A robot's shoulder is stopped at the end of its swing by an M6 socket head bolt under the arm, whose head runs against the side of the base. The part wanted here sets that head at the right height.

- The bolt is screwed up into the arm's underside; its head is 10 mm across and 6 mm high.
- The base's top lies 8 mm below the arm's underside, and its edge is chamfered by 0.8 mm.
- The bolt's axis is 76.3 mm from the shoulder axis.
- The motor can press the head against the base's flat side with 73 N m. At the stop, 142° round, the lever is 76.3 x cos 38° = 60.1 mm, which makes 73 / 0.0601 = 1,215 N sideways.
- The shoulder turns at up to 610° a second, with 5 kg at a reach of 350 mm. The robot stands in a guarded cell.
- Dry indoor air.
- 1,200 pieces a year.

Screwed straight into the arm, the bolt's head would end 6 mm down and pass 2 mm above the base. A 6 mm sleeve lowers it to between 6 and 12 mm. Its full diameter then meets about 2.6 mm of the base's side, below the chamfer.

The sleeve is 10 mm across, the same as the head, so the tightened bolt clamps a column of full width. The contact lies about 10 mm below the arm. The bending is therefore 1,215 x 10 = 12,150 N mm, and over the 79.5 mm³ of a 10 mm tube with a 6.6 mm bore that makes 153 MPa, which steel bears as long as the joint stays clamped. For that the bolt must press on the sleeve's 44.3 mm² with at least 153 x 44.3 = 6,780 N. Tightened to 10 N m, it gives about 10 / (0.2 x 0.006) = 8,300 N.

This holds for the motor's steady push only. At full speed the 5 kg alone moves at 3.73 m/s and carries 35 J. To stop that within 2 mm at the bolt takes 17 kN on average, and even an M6 bolt of class 12.9 shears at about 15 kN. The arms' own mass comes on top. The stop therefore can't be trusted to hold a crash at full speed.

A larger bolt doesn't surely cure this. On an M8 with a 13 mm sleeve of 9 mm bore, 17 kN at 10 mm makes 170,000 / 166 = 1,020 MPa of bending. Over the sleeve's 69.1 mm² that asks for some 70 kN of clamping, twice the proof load of an M8 of class 12.9. An M12 with an 18 mm sleeve of 13.5 mm bore would need 170,000 / 391 x 111 = 48 kN, which it can give. But the arms' mass isn't in that sum, and the gear's bearing and the base's cast iron would have to take the same blow, so the guard couldn't rely on it either. A soft buffer has no room to give way, since the arm meets the gland of the cable hose on the base 2 mm past the stop.

The cell's designer is therefore asked for a guard that stands clear of the arm's whole circle, not only of its swing between the stops. That circle has a radius of 350 + 42 = 392 mm about the shoulder axis, out to the arm's nose, and more where the tool or its load sticks out further. Bolt and sleeve must be replaced after such a crash, and the hose, its lines and its gland checked with the power off.

The bore is 6.6 mm, a normal clearance for M6. The piece is turned, drilled and parted off free-cutting bar, then zinc plated.

CAD program (build123d, mm):

```python
"""Stop sleeve."""

from types import SimpleNamespace as Sizes
from build123d import *

CLEAR = {3: 3.4, 4: 4.5, 5: 5.5, 6: 6.6, 8: 9}
SHOULDER_BUTT = Sizes(bolt=6, d=10, sleeve=6, thread=12)
UP = (Align.CENTER, Align.CENTER, Align.MIN)


def rod(d, z0, z1, at=((0, 0),), mode=Mode.ADD, plane=Plane.XY):
    with Locations(plane), Locations(*[(x, y, min(z0, z1)) for x, y in at]):
        Cylinder(d / 2, abs(z1 - z0), align=UP, mode=mode)


def bore(d, z0, z1, at=((0, 0),), plane=Plane.XY):
    rod(d, z0, z1, at, Mode.SUBTRACT, plane)


butt = SHOULDER_BUTT

with BuildPart() as sleeve:
    rod(butt.d, 0, butt.sleeve)
    bore(CLEAR[butt.bolt], 0, butt.sleeve)

result = sleeve.part
```
